Two antennas share one mount at the tail of a small racing quadcopter. In mm from the foot of the rear column, x toward the tail and z up:

- Column: 3.5 round and 17 tall, between two plates that must clamp on the column alone. The mount is pushed on by hand.
- The lower plate has a 2.2 hole at x = 7.5, free for location; the plate is 1.5 thick.
- Video antenna: 2 g, on an upright stalk 3.5 thick at x = 4.5, with its lower end at z = 11. It is fitted last, from above, with its 0.9 cable already plugged in at the other end. The cable leaves from the stalk's lower end.
- Receiver antenna: a rod 1.5 thick and 54 long, level and crosswise at x = 3.6, z = 3.8. Its 0.8 cable leaves upward from the middle.
- Neither antenna may turn or drop out in a crash.

Outdoor use, 300 a year.

Crossing bores, cable passages and a spring sleeve in one piece call for powder printing, here in PA12. The sleeve is slit and grips the column on two reamed 3.48 mm lands. A 1.9 mm peg in the plate's hole stops the holder from turning. Its 16.6 mm height leaves the clamping to the column.

The rod lies in a 1.8 mm bore, which leaves room for glue, inside a cross tube 13.6 mm long that steadies it. A slot on one side lets its cable pass as the rod slides in.

The stalk drops into a 3.45 mm hole and stops on a 1.6 mm ledge. Below the ledge a window lets both cables out. Because the video cable is already plugged in, it can't be threaded through, so a 1.1 mm cross slit lets it in sideways. The slit also splits the hole into jaws, which a cable tie round the outside draws shut on the stalk.

CAD program (OpenSCAD, mm):

```openscad
// Antenna holder. The dipole slides in from the right with its cable in a slot; the video antenna comes from above and stops on the ledge.

$fn = 96;

PAD_T = 5;
ARM_T = 3;
PLATE_T = 1.5;
STANDOFF_L = 17;
LEAD_IN = 0.3;
TAIL_X = 33.5;
// a peg in the tail keeps the antenna holder from turning
PEG_X = 41;
PEG_D = 1.9;
PEG_L = 1.3;
ARM_Z = PAD_T;
PLATE_Z = ARM_Z + ARM_T;
DECK_Z = PLATE_Z + PLATE_T;
MOUNT_H = STANDOFF_L - 0.4;  // printed mounts end short of the cover, so that its screws clamp on metal
CHEEK_D = 5.7;
HOLDER_BORE = 3.48;
GRIP_LAND = 2;
GRIP_RELIEF_D = 3.7;
GRIP_SLIT_W = 0.8;
STALK_X = 38;
STALK_D = 3.5;
STALK_Z = 20.5;
DIPOLE_X = 37.1;
DIPOLE_Z = 13.3;
HOLDER_EDGE = [[0.5, 3.6, 1.5], [6, 4.9, 2]];
HOLDER_TIP = [10.8, 0, 1.5];
// the coaxial cable is laid in through a cross slit, which the tie draws shut on the stalk
HOLDER_GRIP = 0.05;
COAX_SLOT_W = 1.1;
CROSS_TUBE_D = 3.8;
CROSS_TUBE_L = 13.6;
CROSS_TUBE_NOSE_D = 3.4;
CROSS_TUBE_NOSE_L = 1.5;
DIPOLE_SEAT_D = 1.8;
// the stalk stands on a ledge over the cables' window
WINDOW_FROM = 2.7;
WINDOW_TO = 7;
WINDOW_Z = 15.6;
LEDGE_T = 1.6;
EPS = 0.01;

dipole = [DIPOLE_X - TAIL_X, DIPOLE_Z - DECK_Z];

function xy(c) = [c[0], c[1]];
function unit(v) = v / norm(v);

// Centre of the arc that rounds corner p between its neighbours a and b.
function arc_centre(a, p, b) =
    let (u = unit(xy(a) - xy(p)), v = unit(xy(b) - xy(p)))
    xy(p) + p[2] * (u + v) / abs(cross(u, v));

function both_sides(half, tip) =
    concat(half, [tip], [for (i = [len(half) - 1 : -1 : 0]) [half[i][0], -half[i][1], half[i][2]]]);

// A convex face inside corners [x, y, radius].
module rounded_outline(corners) {
    n = len(corners);
    hull()
        for (i = [0 : n - 1])
            translate(arc_centre(corners[(i + n - 1) % n], corners[i], corners[(i + 1) % n]))
                circle(r = corners[i][2]);
}

// What is cut from a mount for its standoff: two lands with lead-ins, the relief between them, and the slit.
module sleeve_bore(diameter, slit_angle) {
    land = diameter / 2;
    relief = GRIP_RELIEF_D / 2;
    lower = [
        [0, -EPS], [land + LEAD_IN, -EPS], [land + LEAD_IN, 0],
        [land, LEAD_IN], [land, GRIP_LAND], [relief, GRIP_LAND + LEAD_IN]
    ];
    rotate_extrude()
        polygon(concat(lower, [for (i = [len(lower) - 1 : -1 : 0]) [lower[i][0], MOUNT_H - lower[i][1]]]));
    rotate([0, 0, slit_angle])
        translate([0, -GRIP_SLIT_W / 2, -EPS])
            cube([CHEEK_D, GRIP_SLIT_W, MOUNT_H + 2 * EPS]);
}

// Plan of the antenna holder, about the rear standoff.
module holder_outline() {
    front = concat([[-CHEEK_D / 2 - 0.1, 1.8, 2.4]], HOLDER_EDGE);
    rounded_outline(both_sides(front, HOLDER_TIP));
}

module cross_tube() {
    translate([dipole[0], 0, dipole[1]])
        rotate([90, 0, 0])
            hull() {
                cylinder(d = CROSS_TUBE_D, h = CROSS_TUBE_L - 2 * CROSS_TUBE_NOSE_L, center = true);
                cylinder(d = CROSS_TUBE_NOSE_D, h = CROSS_TUBE_L, center = true);
            }
}

module peg() {
    translate([PEG_X - TAIL_X, 0, -PEG_L])
        hull() {
            cylinder(d = PEG_D - 2 * LEAD_IN, h = PEG_L);
            translate([0, 0, LEAD_IN])
                cylinder(d = PEG_D, h = PEG_L - LEAD_IN + EPS);
        }
}

// The cables' window, the cross slit above it and the dipole's seat.
module side_openings() {
    rotate([90, 0, 0])
        linear_extrude(height = 2 * CROSS_TUBE_L, center = true) {
            translate([WINDOW_FROM, WINDOW_Z - DECK_Z])
                offset(r = 0.8) offset(delta = -0.8)
                    square([WINDOW_TO - WINDOW_FROM, STALK_Z - LEDGE_T - WINDOW_Z]);
            translate([STALK_X - TAIL_X - COAX_SLOT_W / 2, WINDOW_Z - DECK_Z + 1])
                square([COAX_SLOT_W, MOUNT_H]);
            translate(dipole)
                circle(d = DIPOLE_SEAT_D);
        }
}

// The slot for the dipole's cable, open to one side.
module cable_slot() {
    translate([dipole[0] - COAX_SLOT_W / 2, -COAX_SLOT_W / 2, dipole[1]])
        cube([COAX_SLOT_W, CROSS_TUBE_L, WINDOW_Z - DIPOLE_Z + 1]);
}

module stalk_hole() {
    depth = DECK_Z + MOUNT_H - STALK_Z;
    sink = STALK_D / 2 + LEAD_IN;
    translate([STALK_X - TAIL_X, 0, MOUNT_H]) {
        translate([0, 0, -depth])
            cylinder(d = STALK_D - HOLDER_GRIP, h = depth + EPS);
        translate([0, 0, -sink])
            cylinder(r1 = 0, r2 = sink + EPS, h = sink + EPS);
    }
}

difference() {
    union() {
        linear_extrude(height = MOUNT_H)
            holder_outline();
        cross_tube();
        peg();
    }
    side_openings();
    cable_slot();
    sleeve_bore(HOLDER_BORE, 180);
    stalk_hole();
}
```
